A combat robot's saw arm swings on a fixed cross bolt and is driven by a geared servo. This part stands on the chassis floor and holds the servo and one end of the bolt. Two a year.

- Pivot bolt: 8 h6 shoulder, axis 53 mm above the floor, held without play.
- Servo output: 23.9 ahead of the pivot, 20.1 above the floor. Case 32 high, rounded about the output, flat 12 ahead of it, ending 31 behind. Four M3 threads, 4.2 deep, on a 21.5 square centred 2.25 behind the output.
- An 18 mm horn turns in front of the servo; its face is 7 from the case and must stand 0.6 proud of the inner face. A 39 mm pinion runs there.
- Chassis: M4 bolts from below, 7 mm barrel nuts.
- At the floor: a tray tenon 5 wide, 3 high, 4 long, starting 5 behind the pivot; three 1.3 mm wires side by side, 3 ahead.
- Load: 5.2 N m servo stall, which puts 331 N on the pinion's teeth and the same, reversed, on the pivot.

The 331 N tooth force loads servo and pivot in opposite directions, so one flat plate holds both and most of the force closes inside it. I print it in PETG, 10 mm thick, lying on its inner face, and ream the pivot bore afterwards to 7.93 for a press on the 8 mm shoulder.

The horn's face fixes the servo's depth: 7 less 0.6 puts the case 6.4 from the inner face. That makes a pocket 3.6 deep on the outside, with 0.2 of play, which locates the case and helps the screws against its torque. A 19 mm hole clears the horn. The four screw heads are sunk 2 mm because the pinion passes over them.

Two 7 mm cross holes, 55 apart and 9 up, take the barrel nuts, met by 4.5 mm bolt holes from the foot. Two notches in the foot pass the wires and seat the tenon; the tenon's is blind, 4.2 deep.

The model, in OpenSCAD:

```openscad
// Servo bracket. z = 0 is the inner face; y runs up from the floor, and x back from the pivot.

$fn = 96;

PIVOT_Z = 53;
PLATE_T = 10;
LEAD_IN = 0.5;
CLEARANCE_M3 = 3.4;
CLEARANCE_M4 = 4.5;
M3_SINK_D = 6.2;
AXLE_D = 8;
AXLE_SEAT = AXLE_D - 0.07;  // the pivot bolt is pressed in
BRACKET_FRONT = -48.5;
BRACKET_REAR = 21.5;
BRACKET_H = 62.5;
BRACKET_NOSE_H = 25.5;
BRACKET_TOP_FRONT = -4;
BRACKET_TOP_R = 4;
BARREL_D = 7;  // for the chassis' M4 barrel nuts
BARREL_Z = 9;
BARREL_INSET = 7.5;
FOOT_BOLT_DEPTH = 15;
LEAD_NOTCH_X = -3;  // under the servo bracket, for the servo's lead
LEAD_NOTCH = [5, 2.4];
GEAR_CENTRES = 40.7;  // it leaves 0.5 of backlash
SERVO_BEARING = 234;  // degrees round the pivot
SERVO_L = 43;
SERVO_H = 32;
SERVO_NOSE = 12;
SERVO_CORNER_R = 2;
SERVO_SINK = 3.6;  // its pocket in the bracket
POCKET_PLAY = 0.2;
SERVO_SQUARE = 21.5;  // four M3
SERVO_SQUARE_X = 2.25;
SERVO_SCREW_SINK = 2;
HORN_D = 18;
HORN_GAP = 0.5;
TRAY_T = 3;
TENON_X = 5;  // under the servo bracket's foot
TENON = [5, 4];
eps = 0.01;

function polar(r, angle, centre = [0, 0]) = centre + r * [cos(angle), sin(angle)];

SERVO_AT = polar(GEAR_CENTRES, SERVO_BEARING, [0, PIVOT_Z]);
SERVO_HOLES = [for (i = [-1, 1], k = [-1, 1]) [SERVO_SQUARE_X + i * SERVO_SQUARE / 2, k * SERVO_SQUARE / 2]];

// A hole with a lead-in at both mouths.
module bore(d, z0, z1, lead_in = LEAD_IN) {
    r = d / 2;
    mouth_r = r + lead_in + eps;
    rotate_extrude()
        polygon([
            [0, z0 - eps], [mouth_r, z0 - eps], [r, z0 + lead_in],
            [r, z1 - lead_in], [mouth_r, z1 + eps], [0, z1 + eps]
        ]);
}

module bracket_outline() {
    slope = atan2(BRACKET_H - BRACKET_NOSE_H, BRACKET_TOP_FRONT - BRACKET_FRONT);
    top_centre = [BRACKET_TOP_FRONT + BRACKET_TOP_R * tan(slope / 2), BRACKET_H - BRACKET_TOP_R];
    steps = 12;
    polygon(concat(
        [[BRACKET_FRONT, 0], [BRACKET_REAR, 0], [BRACKET_REAR, BRACKET_H]],
        [for (i = [0:steps]) polar(BRACKET_TOP_R, 90 + slope * i / steps, top_centre)],
        [[BRACKET_FRONT, BRACKET_NOSE_H]]
    ));
}

// Two cross holes for barrel nuts, and the M4 bolt holes that reach them from the chassis floor.
module foot_holes() {
    for (x = [BRACKET_FRONT + BARREL_INSET, BRACKET_REAR - BARREL_INSET]) {
        translate([x, BARREL_Z, -eps])
            cylinder(d = BARREL_D, h = PLATE_T + 2 * eps);
        translate([x, -eps, PLATE_T / 2])
            rotate([-90, 0, 0])
                cylinder(d = CLEARANCE_M4, h = FOOT_BOLT_DEPTH + eps);
    }
}

// The servo's case seen along its output: round about the output, with the nose cut flat.
module servo_outline(play = 0) {
    corner_r = SERVO_CORNER_R + play;
    difference() {
        hull() {
            circle(r = SERVO_H / 2 + play);
            for (side = [-1, 1])
                translate([SERVO_L - SERVO_NOSE + play - corner_r, side * (SERVO_H / 2 + play - corner_r)])
                    circle(r = corner_r);
        }
        translate([-SERVO_NOSE - play - SERVO_H, -SERVO_H / 2])
            square(SERVO_H);
    }
}

difference() {
    linear_extrude(PLATE_T)
        bracket_outline();
    foot_holes();
    translate([0, PIVOT_Z, 0])
        bore(AXLE_SEAT, 0, PLATE_T);
    translate(SERVO_AT) {
        translate([0, 0, PLATE_T - SERVO_SINK])
            linear_extrude(SERVO_SINK + eps)
                servo_outline(POCKET_PLAY);
        translate([0, 0, -eps])
            cylinder(r = HORN_D / 2 + HORN_GAP, h = PLATE_T + 2 * eps);
        for (p = SERVO_HOLES)
            translate([p.x, p.y, -eps]) {
                cylinder(d = CLEARANCE_M3, h = PLATE_T + 2 * eps);
                cylinder(d = M3_SINK_D, h = SERVO_SCREW_SINK + eps);
            }
    }
    translate([LEAD_NOTCH_X - LEAD_NOTCH.x / 2, -eps, -eps])
        cube([LEAD_NOTCH.x, LEAD_NOTCH.y + eps, PLATE_T + 2 * eps]);
    translate([TENON_X - POCKET_PLAY, -eps, -eps])  // for the tray's tenon
        cube([TENON.x + 2 * POCKET_PLAY, TRAY_T + POCKET_PLAY + eps, TENON.y + POCKET_PLAY + eps]);
}
```
